Design the plate that carries a walking robot's hip pitch servo; 600 a year. Measure from the pitch axis. The servo body, 28.5 × 14 mm, is centred 6.25 mm behind the axis and tilted 6° with its rear end up; its two ear holes are 36 mm apart.

A yoke plate, 1.6 mm thick, crosses at right angles 19.05 mm in front. Its slot, open downward, ends 8.9 mm up. An angle block behind the yoke takes two M2 screws, 15.25 mm in front and 7.3 and 11.7 mm up. A guard's rear face is 22.2 mm in front. The guard's screws thread into a loose block, 5 mm high and 6.4 mm deep with a slot 3.2 mm deep, centred 16 mm down and 0.3 mm behind the guard. The yoke brings up to 0.28 N m of sideways torque. Everything must come apart with a screwdriver and nut driver.

Every neighbour meets this plate in its own plane or square to it, so one flat piece does: 1.6 mm FR4, drilled and routed.

The servo sits in a window 0.3 mm larger than its body, with 2.2 mm holes for the ear screws. An open slot 5.6 mm deep laps with the yoke. The slot alone would rock, so the angle block's two screws square and lock it.

The front edge bears on the guard. Behind it I leave a web 3.5 mm deep, and behind that an opening with a 2.2 mm lip. The loose block enters from below and moves forward over the lip, and the guard's screws then squeeze the web.

The torque passes through the front part, about 14 mm wide less a 2.2 mm hole: 280 / (11.9 × 1.6² / 6) = 55 MPa, which FR4 bears easily. A spare 2.2 mm hole sits under the window.

The part in CadQuery (millimetres):

```python
"""Hip plate."""

import cadquery as cq

T = 1.6                     # FR4, all plates
PLAY = 0.3                  # in slots and windows: the sheet strays by 0.16, a routed edge by 0.1
SLOT = T + PLAY
ROUTER_R = 0.6              # corners of a routed outline, and the reliefs in its slots
M2_CLEAR = 2.2
COTTER_D = 2.5
SERVO_L, SERVO_W, SERVO_R = 28.5, 14.0, 1.0
SERVO_MID = 6.25            # output axis to the middle of the body
EAR_T = 2.4
EAR_PITCH = 36.0
EAR_HOLES = (SERVO_MID - EAR_PITCH / 2, SERVO_MID + EAR_PITCH / 2)
HORN_TOP = 15.0
BODY_SEAT = SERVO_L / 2 + 0.05                  # middle of the body to a plate that an ear passes through
ANGLE_W = 6.0
ANGLE_PLATE_PITCH = 4.4
HIP_Y = -2.6
HIP_Z = 90.5
CHEST_Y = -34.5                                     # front face of the robot's chest plate; the yoke's place follows from it
SHOULDER_Y = CHEST_Y - COTTER_D / 2 - EAR_HOLES[0]
BACK_Y = SHOULDER_Y + SERVO_MID + BODY_SEAT + T     # rear face
SERVO_TILT = 6
HIP_YOKE_Y = BACK_Y - T - EAR_T - HORN_TOP          # rear face
THIGH_GUARD_Y = -24.8
THIGH_EYE_Z = 74.5
HIP_LAP_Z = 99.4
HIP_ANGLE = (HIP_YOKE_Y + ANGLE_W / 2, 100.0)
HIP_PLATE = [(-12, 14.5), (-2, 10.2), (23, 12.8), (27.6, 8), (28.6, -2), (24, -8), (10, -9.5), (9, -15), (6, -18), (-14.5, -18), (-16, -21.3)]
SPARE_HOLE = (3.5, -13.5)
BLOCK_H = 5.0
BLOCK_D = 6.4
BLOCK_WEB = 3.2
BLOCK_LIP, BLOCK_RIM = 2.2, 5.3
BLOCK_DRAW = 0.3                                    # gap to the guard, so that the guard's screws squeeze the web


def outline(corners):
    """A polygon with every corner rounded as the router leaves it."""
    return cq.Workplane("XY").polyline(corners).close().extrude(T).edges("|Z").fillet(ROUTER_R)


def lap_slot(length=30.0):
    """Open slot of a cross lap: its floor is at the origin, with reliefs, and it runs out along +x."""
    return (
        cq.Workplane("XY")
        .rect(length, SLOT, centered=(False, True))
        .extrude(T)
        .moveTo(ROUTER_R, 0)
        .slot2D(SLOT + 2 * ROUTER_R, 2 * ROUTER_R, 90)
        .extrude(T)
    )


def angle_holes(pitch):
    """For two screws of an angle block, one above the other."""
    return cq.Workplane("XY").rarray(1, pitch, 1, 2).circle(M2_CLEAR / 2).extrude(T)


def servo_window():
    """Window and ear holes of a servo whose output axis is at the origin."""
    return (
        cq.Workplane("XY", origin=(SERVO_MID, 0, 0))
        .rect(SERVO_L + PLAY, SERVO_W + PLAY)
        .extrude(T)
        .edges("|Z")
        .fillet(SERVO_R)
        .rarray(EAR_PITCH, 1, 2, 1)
        .circle(M2_CLEAR / 2)
        .extrude(T)
    )


def block_hook(way):
    """Seat of a corner block, from the front edge of a servo plate. The block enters from below (-1) or above (1) and is drawn forward over (-1) or under (1) the lip."""
    length = BLOCK_D - BLOCK_WEB + BLOCK_LIP + PLAY
    return (
        cq.Workplane("XY", origin=(BLOCK_WEB + BLOCK_DRAW, 0, 0))
        .rect(length, BLOCK_H + PLAY, centered=(False, True))
        .extrude(T)
        .pushPoints([(ROUTER_R, 0), (length - ROUTER_R, 0)])
        .slot2D(BLOCK_H + PLAY + 2 * ROUTER_R, 2 * ROUTER_R, 90)
        .extrude(T)
        .moveTo(BLOCK_LIP, way * BLOCK_H)
        .rect(length - BLOCK_LIP, 2 * BLOCK_H, centered=(False, True))
        .extrude(T)
    )


front = THIGH_GUARD_Y - HIP_Y
result = (
    outline([(front, THIGH_EYE_Z - HIP_Z - BLOCK_RIM), (front, HIP_PLATE[0][1])] + HIP_PLATE)
    .cut(servo_window().rotate((0, 0, 0), (0, 0, 1), SERVO_TILT))
    .cut(block_hook(-1).translate((front, THIGH_EYE_Z - HIP_Z, 0)))
    .cut(
        lap_slot()
        .rotate((0, 0, 0), (0, 0, 1), 90)
        .translate((HIP_YOKE_Y - T / 2 - HIP_Y, HIP_LAP_Z - HIP_Z, 0))
    )
    .cut(angle_holes(ANGLE_PLATE_PITCH).translate((HIP_ANGLE[0] - HIP_Y, HIP_ANGLE[1] - HIP_Z, 0)))
    .pushPoints([SPARE_HOLE])
    .circle(M2_CLEAR / 2)
    .cutBlind(T)
)
```
